- Last gear of a small gearbox; it also carries the robot's road wheel. Datum: output axis, z outboard from the housing's joint; mm.
- Driven by: 9 teeth, module 0.7, shift +0.3, axis 11 away, z 3.6 to 8.05. Ratio 22:9.
- A 2 mm steel axle, 25 long, starts at z -10; its last 4.5 are knurled. It is fixed in this part. Its inboard end is pressed into a second shaft end, whose journal runs in the housing's far wall (inner face z -8.2) and whose thrust collar ends at z -8.05.
- Housing: bore 6.8, inner face z 8.2, outer face z 9.9.
- Gears below reach z 3.85.
- Road wheel: fits a shaft of 5.4 with flats 3.7 apart, tip at z 18.4; its hub starts at z 10.5 and its load acts at z 27.6.
- Loads: 0.265 N m stalled, 50 N on the wheel when the robot is leaned on at its middle. 90 rpm free.
- 20,000 a year.

Gear, journal and shaft end turn together, so one acetal moulding makes all three and no joint carries the 0.265 N m.

The 22 teeth are 3.85 mm wide and carry 265 / 7.8 = 34 N at stall. One tooth loaded on its tip would see an estimated 56 MPa, against a yield of 65; this is to be tested. An annular recess 1.5 mm deep keeps the wide wheel from being a solid lump.

Bending decides the core. At the hub, 50 N x 17.1 mm = 855 N mm would put about 80 MPa in plain acetal. The steel axle therefore reaches on to z 15, inside the wheel's hub. It is pressed into a 1.96 mm seat, 4.5 mm long, up to a 1 mm web with a vent hole, so its depth is always the same.

The journal is 6.7 mm across. A collar of 8.6 mm stands 0.2 mm above the teeth and takes the end thrust.

CAD program (CadQuery, mm):

```python
"""Output gear. Pressed home on the axle before it meets any other gear; the axle's length sets the shaft's end play."""

import math
import cadquery as cq

DRAFT = 0.6
BOX_T = 18.8
BOX_WALL = 1.2
BOX_FLOOR = BOX_T / 2 - BOX_WALL
SHAFT_D, SHAFT_FLATS, SHAFT_END = 5.4, 3.7, 18.4  # TT gearmotor shaft
JOURNAL_BORE = 6.8
JOURNAL_END = 10.5
COLLAR_D = 8.6
COLLAR_STEP = 0.2
END_PLAY = 0.15
BEARING_PLAY = 0.1
JOURNAL_D, THRUST = JOURNAL_BORE - BEARING_PLAY, BOX_FLOOR - END_PLAY
GRIP = 0.04  # interference of acetal on a steel shaft, before its knurl
LEAD_IN = 0.3
AXLE_D = 2
OUTPUT_AXLE_L = 25
AXLE_INBOARD, KNURL_L = 10, 4.5  # the output axle's end, from the joint of the halves; the knurl at each end
TIP_CORE = 1.7
AXLE_STOP = 1
STOP_VENT = 1
PRESSURE, BACKLASH, ROOT_ROUND = 20, 0.1, 0.3  # the root's radius is in modules
IDLER_X = -11  # TT gearmotor: the axis of the pinion that drives this gear
Z_THIRD_PINION, Z_OUTPUT, OUTPUT_MODULE, THIRD_SHIFT = 9, 22, 0.7, 0.3
OUTPUT_WHEEL = (4, THRUST - COLLAR_STEP)
OUTPUT_RECESS, OUTPUT_RECESS_DEEP = (2.6, 5.2), 1.5  # cores the wide output wheel
SLOPE = math.tan(math.radians(DRAFT))


def polar(radius, degrees):
    return radius * math.cos(math.radians(degrees)), radius * math.sin(math.radians(degrees))


def turned(points):
    """A solid of revolution about z from (radius, z) corners."""
    return cq.Workplane("XZ").polyline(points).close().revolve(360, (0, 0, 0), (0, 1, 0))


def involute(angle):
    return math.tan(angle) - angle


def wheel_shift(teeth, pinion_teeth, module, pinion_shift):
    """The profile shift with which a wheel and its pinion span the two axles."""
    pressure, both = math.radians(PRESSURE), teeth + pinion_teeth
    working = math.acos(module * both / 2 * math.cos(pressure) / -IDLER_X)
    return both * (involute(working) - involute(pressure)) / (2 * math.tan(pressure)) - pinion_shift


def half_tooth(teeth, module, shift, radius):
    """Half the angle of an involute tooth at that radius, in degrees."""
    pressure, pitch = math.radians(PRESSURE), module * teeth / 2
    thick = module * (math.pi / 2 + 2 * shift * math.tan(pressure)) - BACKLASH / 2
    there = math.acos(min(1, pitch * math.cos(pressure) / radius))
    return math.degrees(thick / (2 * pitch) + involute(pressure) - involute(there))


def toothed(teeth, module, shift, z0, z1):
    """A spur gear with one tooth on +x; the flanks run radially from the base circle into rounded roots."""
    pitch = module * teeth / 2
    tip, base, root = pitch + module * (1 + shift), pitch * math.cos(math.radians(PRESSURE)), pitch - module * (1.25 - shift)
    flank = [(r, half_tooth(teeth, module, shift, r)) for r in (base, (base + tip) / 2, tip)]
    foot, step = flank[0][1], 360 / teeth
    outline = cq.Workplane("XY", origin=(0, 0, z0)).moveTo(*polar(root, -foot))
    for at in (k * step for k in range(teeth)):
        rise, fall = ([polar(r, at + side * half) for r, half in flank] for side in (-1, 1))
        outline = (
            outline.lineTo(*rise[0])
            .threePointArc(rise[1], rise[2])
            .lineTo(*fall[2])
            .threePointArc(fall[1], fall[0])
            .lineTo(*polar(root, at + foot))
            .lineTo(*polar(root, at + step - foot))
        )
    return (
        outline.close()
        .extrude(z1 - z0)
        .edges("|Z")
        .filter(lambda e: math.hypot(e.Center().x, e.Center().y) < root + 0.01)
        .fillet(ROOT_ROUND * module)
    )


def shaft_end(collar_from, journal_end):
    """Thrust collar, journal and TT shaft end."""
    flats = cq.Workplane("XY").box(2 * SHAFT_D, SHAFT_FLATS, SHAFT_END, centered=(True, True, False))
    end = (
        cq.Workplane("XY", origin=(0, 0, journal_end))
        .circle(SHAFT_D / 2)
        .extrude(SHAFT_END - journal_end)
        .intersect(flats)
        .faces(">Z")
        .edges()
        .chamfer(LEAD_IN)
    )
    return end.union(turned([
        (0, collar_from), (COLLAR_D / 2, collar_from), (COLLAR_D / 2, THRUST), (JOURNAL_D / 2, THRUST),
        (JOURNAL_D / 2, journal_end - LEAD_IN), (JOURNAL_D / 2 - LEAD_IN, journal_end), (0, journal_end),
    ]))


def axle_seat(mouth, floor):
    """A drafted way to the press seat of the axle's knurl, the vent through the web that stops the axle, and the core from the tip."""
    seat, knurl, web, core = (AXLE_D - GRIP) / 2, floor - KNURL_L, floor + AXLE_STOP, TIP_CORE / 2
    way = seat + (knurl - mouth) * SLOPE
    return turned([
        (0, mouth), (way + LEAD_IN, mouth), (way, mouth + LEAD_IN), (seat, knurl), (seat, floor), (STOP_VENT / 2, floor), (STOP_VENT / 2, web),
        (core - (SHAFT_END - web) * SLOPE, web), (core, SHAFT_END), (0, SHAFT_END),
    ])


face, (hub, rim) = OUTPUT_WHEEL[0], OUTPUT_RECESS
shift = wheel_shift(Z_OUTPUT, Z_THIRD_PINION, OUTPUT_MODULE, THIRD_SHIFT)
recess = (
    turned([(hub, face), (rim, face), (rim - LEAD_IN, face + OUTPUT_RECESS_DEEP), (hub + LEAD_IN, face + OUTPUT_RECESS_DEEP)])
    .faces(">Z")
    .edges()
    .fillet(LEAD_IN)
)

result = (
    toothed(Z_OUTPUT, OUTPUT_MODULE, shift, *OUTPUT_WHEEL)
    .cut(recess)
    .union(shaft_end(OUTPUT_WHEEL[1], JOURNAL_END))
    .cut(axle_seat(face, OUTPUT_AXLE_L - AXLE_INBOARD))
)
```
